Where a robot's cable loom leaves the turntable, something must hold it, or the moving loop below would tug at the motors' plugs. A 7.6 mm wide cable tie will bind the loom to this part.

- Origin: middle of the loom, on top of two screw collars. x points forward, z up.
- The loom rises along z. It is 49 mm long in x and 28 mm wide, so its rear edge is at x = −24.5.
- The collars lie at (−32, ±39), over M4 threads. Between them is soft rubber, which must carry nothing.
- Allow 100 N along the loom, either way.
- The tie must not slip off, and no edge may cut a line.
- Grease and splashes. 400 a year.

One strip of 3 mm mild steel, laser-cut and bent once, makes both foot and tongue. The foot bridges the two collars, so it stays off the rubber. With 100 N in the middle, its 11.5 mm wide waist sees 50 N × 34 mm / 17 mm³ ≈ 100 MPa in bending beside the tongue. The steel yields at 235 MPa, which leaves room for the twist that the offset tongue adds.

The tongue stands 18 mm high with its front face at x = −24.5, right against the loom. It is 10 mm wide, and its top 4 mm widen to a 16 mm head. Between the bend and the head the tie has 8 mm of room for its 7.6 mm, so it is held upward and downward.

The bend has an inside radius of 3 mm, equal to the sheet. The part is tumbled before powder coating, as the loom rubs against it.

CAD program (build123d, mm):

```python
"""Tie bracket."""

from build123d import *

CLEARANCE = {3: 3.4, 4: 4.5, 5: 5.5, 6: 6.6, 8: 9, 10: 11}


def grid(us, vs):
    return [(u, v) for u in us for v in vs]


def both(size):
    return -size, size


LOOM = (49, 28)
GROMMET_SCREWS = grid(both(32), both(39))
TONGUE, TONGUE_HEAD, TONGUE_X, TONGUE_SHEET, TONGUE_FOOT = (10, 18), (16, 4), -LOOM[0] / 2, 3, 17  # the harness is tied to it, and its head keeps the tie on


def outline(corners, radius=0):
    """A polygon with rounded corners; radius is one number, or one for each corner."""
    radii = radius if isinstance(radius, (list, tuple)) else [radius] * len(corners)
    with BuildSketch() as sketch:
        area = sum(a[0] * b[1] - a[1] * b[0] for a, b in zip(corners, corners[1:] + corners[:1]))
        Polygon(*corners[::1 if area > 0 else -1], align=None)
        for corner, r in zip(corners, radii):
            if r:
                fillet(sketch.vertices().sort_by_distance((*corner, 0))[0], r)
    return sketch.sketch


def tie_bracket_foot():
    """It lies on the two collars, under their screws' heads; the bend begins at its waist."""
    (x, y), waist, ear = GROMMET_SCREWS[1], TONGUE_X - 2 * TONGUE_SHEET, 7
    upper = [(x + ear - TONGUE_FOOT, y + ear), (x + ear, y + ear), (x + ear, y - ear), (waist, y - 2 * ear)]
    with BuildSketch() as foot:
        add(outline(upper + [(u, -v) for u, v in upper[::-1]], 4))
        with Locations(*GROMMET_SCREWS[:2]):
            Circle(CLEARANCE[4] / 2, mode=Mode.SUBTRACT)
    return foot.sketch


t, x, (wide, high) = TONGUE_SHEET, TONGUE_X, TONGUE
with BuildPart() as bracket:
    extrude(tie_bracket_foot(), t)
    section = outline([(x - 3 * t, 0), (x, 0), (x, high), (x - t, high), (x - t, t), (x - 3 * t, t)], [0, 2 * t, 0, 0, t, 0])
    extrude(Plane.XZ * section, wide / 2, both=True)
    with Locations((x - t / 2, 0, high - TONGUE_HEAD[1] / 2)):
        Box(t, *TONGUE_HEAD)

result = bracket.part
```
